Two lever switches tell a lifter when its slide has reached either end of a 120 mm stroke. A piece on the slide must press them in passing, at 23 mm/s. 300 a year, dry halls.

Datum: midway between two M4 threads on the slide's side face, 20 mm apart along the travel.

- The lever rollers, 4.8 mm in diameter and 4.3 mm wide, run 8.9 mm below the datum.
- At rest a roller's centre is 19.7 mm out from the face. The switch trips at 22.4 mm; the lever is damaged beyond 23.9 mm.
- At each stroke end the tripping roller is 5.5 mm from the datum along the travel, on opposite sides.
- An overrun may carry the slide 5.5 mm further.
- A track lies 15 mm below the datum; a beam comes down to 17 mm above it.

An overrun must not crush a lever, so the piece passes across the rollers and never drives into them. Its crest is 21 mm out, which pushes a roller's centre to 23.4 mm. That is 1 mm past the trip point and 0.5 mm short of the lever's limit, however far the slide runs on.

Both flanks rise 8 mm over 15 mm, a gentle 28°, to a crest 6 mm wide. This shape puts the trip point 5.5 mm from the middle on either side.

I mill it from acetal plate, which slides quietly on the steel rollers. It is 36 mm long and 20 mm high, and stays 2 mm above the track.

The M4 heads sit in 10 mm counterbores, below the flanks. These end 1.7 mm above the rollers' path, so the running surface stays whole. Each screw clamps a 10 mm steel sleeve in a reamed seat, because acetal alone would creep and let it loosen.

The model, in CadQuery:

```python
"""Switch cam. Passes across the switches' levers, so that an overrun spares them.

The origin lies on the slide's side face at the cam's underside, 13 below the datum. X points out from the face, Y runs along the travel.
CAM_Z and CAM_SCREW_Z are heights of the cam's underside and its screws above the lifter's underside."""

import cadquery as cq

M4_WASHER_BORE = 10
EDGE = 0.3
SLEEVE_SEAT = 5.97
SLEEVE_L = 10
CAM_Z = 12
CAM_H = 20
CAM_REACH = 21
CAM_DROP = 8
CAM_L, CAM_FLAT, CAM_SCREW_Y, CAM_SCREW_Z, CAM_SEAT = 36, 6, 10, 25, SLEEVE_L

shoulder = CAM_REACH - CAM_DROP
cam_outline = [(0, -CAM_L / 2), (shoulder, -CAM_L / 2), (CAM_REACH, -CAM_FLAT / 2), (CAM_REACH, CAM_FLAT / 2), (shoulder, CAM_L / 2), (0, CAM_L / 2)]
screws = [(e * CAM_SCREW_Y, CAM_SCREW_Z - CAM_Z) for e in (1, -1)]

result = (
    cq.Workplane("XY")
    .polyline(cam_outline)
    .close()
    .extrude(CAM_H)
    .copyWorkplane(cq.Workplane("YZ", origin=(CAM_REACH, 0, 0)))
    .pushPoints(screws)
    .hole(M4_WASHER_BORE, CAM_REACH - CAM_SEAT)
    # A reamed seat with its lead-in
    .copyWorkplane(cq.Workplane("YZ", origin=(CAM_SEAT, 0, 0)))
    .pushPoints(screws)
    .cskHole(SLEEVE_SEAT, SLEEVE_SEAT + 2 * EDGE, 90)
)
```
